A dark trim band wraps the front of a robot's head and holds its signal lights.

- Datum: the level of the tank rim below, beside its front tab, taken to the centre line.
- Outer skin in plan, from the middle outward: arcs of 280, 170 and 450 mm radius, changing where the skin has turned 16 and 56 degrees. It leans inward 9 mm over 172 of height, which is the room.
- It ends before the cheeks, where the skin has turned 72 degrees at the foot and 67 at the top.
- The head's wall lies 4.5 behind the skin near the band's ends and along its top edge. Near the ends it takes threaded inserts, which stand 1.5 out of it, up to the band's back, and may sit 0.7 off. Elsewhere the head stands back 30 or more, which leaves room for the lights.
- A tab of the rim, 102 high, 200 wide at its foot and 150 at its top, stands in the middle.
- Lights: one unit each side, 100 up, where the skin has turned 36 degrees; each has two upright bars, 8.6 x 69, at 14.5 pitch.
- Light cables pass over the top at the middle.
- 400 a year.

A thin, doubly shaped skin with slots is a job for injection moulding, in black ABS with a 3 mm wall. That leaves 1.5 mm to the head, which takes up some of its scatter.

The lower edge arches over the tab with 1.5 mm of gap, so the flanks are about 167 high and the middle 65. A small notch in the top edge lets the cables through.

Each light has two slots, 12 x 72. They are cut straight along the mould's opening direction and not square to the skin, so the tool needs no slides.

Two M4 screws hold each flank near its end. Their holes are 5.5, which gives 0.75 each way for inserts that sit off, and 12 mm washers cover them. The holes stand square to the skin, across the mould's opening direction, so they are drilled in a jig after moulding. The washers lie in shallow pockets that run out to the band's end, with a ramp in front so that they release from the mould.

The part in CadQuery (millimetres):

```python
"""Band. Heights count from the floor: the brief's datum is at z = 719. x = 0 is the centre line, and the front looks toward -y."""

import math
import cadquery as cq

NOSE_Y = -451
PLAN_FRONT = [(325, 16), (215, 56), (495, 89)]  # arcs: radius, heading at the end
PLAN_STRAIGHT = 118
PLAN_CORNER = (163, 169)  # a last arc closes the tail
RIM = [(90, 821), (121, 719)]
BAND_LINE = [(45, 720), (54, 892)]
BAND_WALL = 3
LIGHT_S, LIGHT_Z, LIGHT_PITCH, LIGHT = 166, 819, 14.5, (12, 72)
BAND_SCREW_AT, BAND_POCKET = [(313, 862), (345, 762)], (10.5, 21)  # s, z; a pocket reaches so far ahead of its screw, and is so high
BAND_HOLE = 5.5  # wide under its washer, for the scatter of the head's inserts
SIDES = (-1, 1)


def sin(degrees):
    return math.sin(math.radians(degrees))


def cos(degrees):
    return math.cos(math.radians(degrees))


def outward(heading):
    return cq.Vector(sin(heading), -cos(heading), 0)


def plan_runs():
    """The left half of the plan as runs: s, point and heading at the start, length, radius (0: straight)."""
    runs, s, at, heading = [], 0, cq.Vector(0, NOSE_Y, 0), 0
    for radius, end in [*PLAN_FRONT, (0, PLAN_FRONT[-1][1]), PLAN_CORNER, (None, 180)]:
        radius = at.x / sin(heading) if radius is None else radius
        length = radius * math.radians(end - heading) if radius else PLAN_STRAIGHT
        runs.append((s, at, heading, length, radius))
        at = at + ((outward(end) - outward(heading)) * radius if radius else outward(heading + 90) * length)
        s, heading = s + length, end
    return runs


PLAN_RUNS = plan_runs()
TAIL_S = PLAN_RUNS[-1][0] + PLAN_RUNS[-1][3]


def plan(s):
    """Point and heading of the plan at s."""
    s = (s + TAIL_S) % (2 * TAIL_S) - TAIL_S
    start, at, heading, _, radius = [run for run in PLAN_RUNS if run[0] <= abs(s)][-1]
    way = abs(s) - start
    end = heading + (math.degrees(way / radius) if radius else 0)
    at = at + ((outward(end) - outward(heading)) * radius if radius else outward(heading + 90) * way)
    return (at, end) if s >= 0 else (cq.Vector(-at.x, at.y, 0), -end)


def on_plan(s, inset, z):
    at, heading = plan(s)
    return at - outward(heading) * inset + cq.Vector(0, 0, z)


def inset_at(line, z):
    """The inset at height z of a wall that leans along a line of two (inset, z)."""
    (a, low), (b, high) = line
    return a + (b - a) * (z - low) / (high - low)


def on_wall(line, s, z, out=0):
    """A place on a leaning wall: its z points out of the wall and its y up the wall."""
    (a, low), (b, high) = line
    heading = plan(s)[1]
    normal = (outward(heading) * (high - low) + cq.Vector(0, 0, b - a)).normalized()
    return cq.Plane(on_plan(s, inset_at(line, z), z) + normal * out, outward(heading + 90), normal)


def plan_wire(inset, z=0):
    marks = [run[0] for run in PLAN_RUNS[1:]]
    marks = [-s for s in marks[::-1]] + marks + [2 * TAIL_S - marks[-1]]
    edges = []
    for a, b in zip(marks, marks[1:]):
        ends = [on_plan(s, inset, z) for s in (a, (a + b) / 2, b)]
        straight = plan(a + 1)[1] == plan(b - 1)[1]
        edges.append(cq.Edge.makeLine(ends[0], ends[2]) if straight else cq.Edge.makeThreePointArc(*ends))
    return cq.Wire.assembleEdges(edges)


def hull(profile):
    """A solid through the plan at each (inset, z) of a rising profile."""
    return cq.Solid.makeLoft([plan_wire(inset, z) for inset, z in profile], True)


def leaning(line, low, high, more=0):
    """The profile of a leaning wall between two heights."""
    return [(inset_at(line, z) + more, z) for z in (low, high)]


def both_sides(corners):
    """A closed outline from its left half."""
    return [*corners, *((-x, z) for x, z in corners[::-1])]


BAND_SEATS = [on_wall(BAND_LINE, side * s, z, -1) for side in SIDES for s, z in BAND_SCREW_AT]
LIGHTS = [on_wall(BAND_LINE, side * LIGHT_S, LIGHT_Z) for side in SIDES]
BAND_LOW = RIM[1][1] + 1.5


def behind_band():
    """All that lies behind the band's slanted ends."""
    low, high = (on_plan(s, inset_at(BAND_LINE, z), z) for s, z in ((373, BAND_LOW), (328, BAND_LINE[1][1])))
    plane = cq.Plane(low, (1, 0, 0), cq.Vector(1, 0, 0).cross(low - high))
    return cq.Workplane(plane).box(3000, 3000, 1500, centered=(True, True, False))


def band_pocket(screw):
    """It is open to the band's end; its front wall is a ramp, for the mould's sake"""
    (ahead, height), back = BAND_POCKET, math.copysign(1, screw.origin.x)
    section = (
        cq.Workplane("XZ")
        .polyline([(-back * (ahead - 3), 0), (-back * (ahead + 3), 2), (back * 30, 2), (back * 30, -1), (back * (ahead - 3), 0)])
        .close()
        .extrude(height, both=True)
    )
    floor = cq.Sketch().rect(60, height).vertices().fillet(4)
    mouth = cq.Sketch().rect(61, height + 1).vertices().fillet(4.5)
    room = (
        cq.Workplane("XY", origin=(back * (30 - ahead), 0, -2))
        .placeSketch(floor, mouth.moved(cq.Location(cq.Vector(0, 0, 5))))
        .loft(ruled=True)
    )
    return section.intersect(room).val().moved(screw.location)


def band_body():
    tab = [(on_plan(s + 2.5, inset_at(BAND_LINE, z), 0).x, z + 1.5) for s, z in RIM]
    outline = (
        cq.Workplane("XZ")
        .polyline(both_sides([*tab, (300, BAND_LOW), (300, 950)]))
        .close()
        .extrude(500)
    )
    outline = outline.edges("|Y").filter(lambda e: abs(e.Center().z - tab[0][1]) < 0.1).fillet(34)
    outline = outline.edges("|Y").filter(lambda e: abs(e.Center().z - BAND_LOW) < 0.1 and abs(e.Center().x) < 200).fillet(36)

    body = cq.Workplane(obj=hull(leaning(BAND_LINE, 700, BAND_LINE[1][1] - 4)))
    body = body.intersect(outline).cut(behind_band())
    for seat in BAND_SEATS:
        body = body.cut(band_pocket(seat))

    # way for the lights' cables
    cable_way = (
        cq.Workplane("XZ", origin=(0, -380, 0))
        .polyline(both_sides([(14, 900), (12, 872)]))
        .close()
        .extrude(40)
        .edges("|Y and <Z")
        .fillet(6)
    )
    body = body.cut(cable_way)

    for light, side in zip(LIGHTS, SIDES):
        for k in SIDES:
            at = light.toWorldCoords((k * LIGHT_PITCH / 2, 0, -BAND_WALL / 2))
            slot = (
                cq.Workplane("XZ", origin=at)
                .slot2D(LIGHT[1], LIGHT[0] * cos(plan(LIGHT_S)[1]), 90 + side * 1.8)
                .extrude(14, both=True)
            )
            body = body.cut(slot)
    return body


piece = band_body().cut(cq.Workplane(obj=hull(leaning(BAND_LINE, 690, 950, BAND_WALL))))
for seat in BAND_SEATS:
    piece = piece.cut(cq.Workplane(seat).workplane(offset=-5).circle(BAND_HOLE / 2).extrude(8))

result = piece
```
